- Pushes the spool of an air valve when pilot air arrives.
- Cylinder: 22 bore, axis x, floor at x = 12, open end against a metal block at x = 0; mm.
- Pilot air enters through a 1.2 hole in the floor, 3.5 off the axis, and must reach the piston even when it rests on the floor.
- Spool end: 7 across, at x = 6 when at rest. It must be pushed exactly to x = 0.
- The block has a 13.4 wide opening on the axis and may serve as the end stop.
- A slot 2 wide and 0.5 deep in the cylinder's end face, at x = 0, vents the space between piston and block.
- Seal: O-ring 18.5 × 2, soft and greased; low friction matters.
- Air 5 to 7 bar, 100,000 cycles.
- 3,000 a year.

At 7 bar the piston pushes with 380 mm² × 0.7 MPa = 266 N, which acetal carries easily while sliding well in a metal bore. I turn it from rod; a moulded piston would have a parting line across the seal groove.

Its length is 6 mm, so from the cylinder floor its flat face just meets the resting spool. After 6 mm of travel the same face lands on the block round the 13.4 mm opening, and that ends the stroke.

On the floor side, a 5 mm nub stands 0.5 mm high. It holds the rest of the face clear, and the air hole 3.5 mm off the axis opens beside it.

The outside is 21.84 mm, 0.08 mm clear per side. The groove's 18.4 mm root squeezes the 2 mm cord to 1.8 mm, a light 10%, for low friction.

The model, in OpenSCAD:

```openscad
// Pilot piston.

$fn = 96;

PILOT_D = 22;
PILOT_T = 6;
PILOT_PROFILE = [
    [PILOT_D / 2 - 0.08, 0],
    [PILOT_D / 2 - 0.08, PILOT_T - 0.5],
    [2.5, PILOT_T - 0.5],
    [2.5, PILOT_T]
];
PILOT_GROOVES = [[18.4, 2.7, 2.6]];  // floor diameter, middle, width

// The profile (radius, place along the axis) turned about Z.
module turned(profile) {
    rotate_extrude()
        polygon(concat(
            [[0, profile[0][1]]],
            profile,
            [[0, profile[len(profile) - 1][1]]]
        ));
}

// Rings that cut the grooves, open to the outside.
module groove(grooves) {
    for (g = grooves) {
        d = g[0];
        middle = g[1];
        w = g[2];
        rotate_extrude()
            translate([d / 2, middle - w / 2])
                square([d / 2, w]);
    }
}

module piston() {
    rotate([0, 90, 0])
        difference() {
            turned(PILOT_PROFILE);
            groove(PILOT_GROOVES);
        }
}

piston();
```
